The moving plate of a small electromagnetic brake is yours. Four springs push it away from the magnet onto a 35 mm friction disc; the coil pulls it back 0.15 mm. It moves straight and may turn by no more than 1 degree, against 0.09 N m of friction.

Take the magnet's pole face as datum. The poles are two rings, 25.6 to 27.6 mm and 34 to 36 mm in diameter. Guide sleeves, 3.8 mm across, stand on a 40 mm circle at 56.5 degrees in each quarter. The springs, 2.5 mm across, press on the same circle at 67.5 degrees. Together they push with 19 N, rising to 21 N when the plate is drawn in. Spacers, 3.2 mm thick, pass on a 43 mm circle at 37.5 degrees. The housing's bore is 46.6 mm. Thickness may be up to 1.2 mm. It runs dry, and we make 2,000 brakes a year.

It has to carry flux from one pole to the other, so it is low-carbon DC01. Pulling 21 N through poles of 84 and 110 mm² takes about 50 µWb. Where that crosses a 1 mm plate at the inner pole, the section is π × 27.6 × 1 = 87 mm², so it runs near 0.6 T, far from saturation.

The plate is a ring, 25.6 mm inside and 36 mm outside, matching the poles. Four ears, 6 mm wide, reach out along the 40 mm circle. Each has a hole for its sleeve and a plain end that covers its spring. They end 0.3 mm from the housing and stay clear of the spacers. The holes are 4.1 mm, loose enough that the plate can't jam over so short a stroke, at the cost of 0.3 / 20 rad, or 0.9 degrees, of turning play.

It is laser cut, then ground on both faces, since flatness and thickness set the 0.15 mm gap. Nickel plating keeps rust off.

The part in build123d (millimetres):

```python
"""Armature. z = 0 is its face on the friction disc; the magnet's pole face lies above, at z = 1.15 with the brake closed."""

from math import cos, dist, radians, sin
from build123d import *

def around(count, first=0):
    return [first + 360 * k / count for k in range(count)]


def polar(radius, angles):
    return [(radius * cos(radians(a)), radius * sin(radians(a))) for a in angles]


post_angles = around(4, 37.5)
brake_d = 36
brake_bore_d = 25.6
brake_r = 20
brake_angles = [a + 19 for a in post_angles]
spring_angles = [a + 30 for a in post_angles]
armature_t = 1
ear_d = 6
sleeve_d = 3.8


def armature_outline():
    """Each ear slides on a sleeve and covers a spring."""
    with BuildSketch() as sketch:
        Circle(brake_d / 2)
        for a, b in zip(brake_angles, spring_angles):
            with BuildLine(mode=Mode.PRIVATE) as ear:
                CenterArc((0, 0), brake_r, a, b - a)
            SlotArc(ear.edge(), ear_d)
        fillet(sketch.vertices().filter_by(lambda v: abs(dist((v.X, v.Y), (0, 0)) - brake_d / 2) < 0.01 and abs(v.Y) > 0.1), 1)
        Circle(brake_bore_d / 2, mode=Mode.SUBTRACT)
        with Locations(*polar(brake_r, brake_angles)):
            Circle(sleeve_d / 2 + 0.15, mode=Mode.SUBTRACT)
    return sketch.sketch


with BuildPart() as armature:
    extrude(armature_outline(), armature_t, dir=(0, 0, 1))

result = armature.part
```
